A cabinet door must press a limit switch when it shuts, and this part, 300 a year, hangs that switch from a cross tube behind the door. The switch is 31 mm tall, is held on its side by two M4 screws 20 mm apart, one above the other, that reach 4.5 mm past its back, and its free roller stands 31 mm ahead of them; it closes after 2 mm, has 6 mm of travel, and should be pressed about 4 mm. Measured back from the shut door's inner face, the tube starts at 35 mm with a 4 mm corner radius and has M4 threads in its underside at 54 and 84 mm, 23 mm sideways from the switch's back; a ledge round the door opening, 21 to 22 mm back, hangs 11 mm below the cross tube.

The ledge decides the shape: a switch fixed right under the tube would run into it. So a plate hangs down from a folded foot and carries the switch's centre 33 mm below the tube. The switch's top is then 17.5 mm down and clears the ledge by more than 6 mm. The foot starts 41 mm behind the door, past both the ledge and the tube's rounded corner.

The foot is bent away from the switch, which leaves its screws open to a driver from below. Its two slots, 12 x 4.5 mm, run toward the door and give 4 mm of adjustment either way, enough to set the 4 mm of press after the door is hung.

Plate and foot are one piece of 4 mm S235, laser-cut and folded once. That thickness takes the switch's M4 screws in tapped holes, so no nuts have to be held behind it. The bracket is tumbled and zinc plated.

The part in build123d (millimetres):

```python
"""Door switch bracket. The origin lies midway between the switch's screws, 27 behind the shut door's inner face; x runs back from the door, y up, and z toward the switch, whose back lies on z = 0. The slots set how far the shut door presses it."""

from build123d import *

TRIM_SLOT_L = 12
SWITCH_W = 31
SWITCH_HOLES = [(0, -10), (0, 10)]
BRACKET_T, BRACKET_DROP, BRACKET_FOOT, BRACKET_NOSE = 4, 33, 34, 8  # hangs the door switch under the cross tube
BRACKET_X, BRACKET_SLOTS = (14, 70), [(27, -23), (57, -23)]  # from the switch's screws
CLEAR = {3: 3.4, 4: 4.5, 5: 5.5, 6: 6.6, 8: 9, 10: 11, 12: 13.5}
CUT = Mode.SUBTRACT
MIDDLE = [(0, 0)]
RIGHT = [1, 0, 0]


def slab(w, h, z0, z1, at=MIDDLE, r=0, on=Plane.XY, mode=Mode.ADD):
    """Rectangular pads or pockets with corner radius r, from z0 to z1 over the plane."""
    with BuildSketch(on.offset(z0)) as outline:
        with Locations(*at):
            RectangleRounded(w, h, r) if r else Rectangle(w, h)
    extrude(outline.sketch, amount=z1 - z0, dir=on.z_dir, mode=mode)


def boss(d, z0, z1, at=MIDDLE, on=Plane.XY, mode=Mode.ADD):
    with Locations(*[on.location * Pos(x, y, (z0 + z1) / 2) for x, y in at]):
        Cylinder(d / 2, abs(z1 - z0), mode=mode)


def drill(d, at=MIDDLE, z0=-2000, z1=2000, on=Plane.XY):
    boss(d, z0, z1, at, on, CUT)


def folded(points, t, r, on):
    """Section of a bent sheet: points run along one face, the metal lies to their left, r is the inner radius."""
    face = [Vector(*p) for p in points]
    ways = [(b - a).normalized() for a, b in zip(face, face[1:])]
    lefts = [Vector(-w.Y, w.X) for w in ways]
    other = [p + (a + b) * (t / (1 + a.dot(b))) for p, a, b in zip(face, lefts[:1] + lefts, lefts + lefts[-1:])]
    section = Face(Wire.make_polygon(face + other[::-1]))
    for k in range(1, len(face) - 1):
        radii = (r + t, r) if ways[k - 1].cross(ways[k]).Z > 0 else (r, r + t)
        for corner, radius in zip((face[k], other[k]), radii):
            section = section.fillet_2d(radius, [section.vertices().sort_by_distance(corner)[0]])
    return on * section


half, (start, stop) = SWITCH_W / 2 + 2, BRACKET_X
with BuildPart() as bracket:
    extrude(folded([(BRACKET_DROP, -BRACKET_FOOT), (BRACKET_DROP, 0), (-half, 0)], BRACKET_T, BRACKET_T, Plane.YZ.offset(start)), amount=stop - start, dir=RIGHT)
    slab(stop + BRACKET_NOSE, 2 * half, -BRACKET_T, 0, [((stop - BRACKET_NOSE) / 2, 0)], r=BRACKET_T)
    with BuildSketch(Plane.XZ.offset(-BRACKET_DROP)):
        with Locations(*BRACKET_SLOTS):
            SlotOverall(TRIM_SLOT_L, CLEAR[4])
    extrude(amount=BRACKET_T, mode=CUT)
    drill(4, SWITCH_HOLES)

result = bracket.part
```
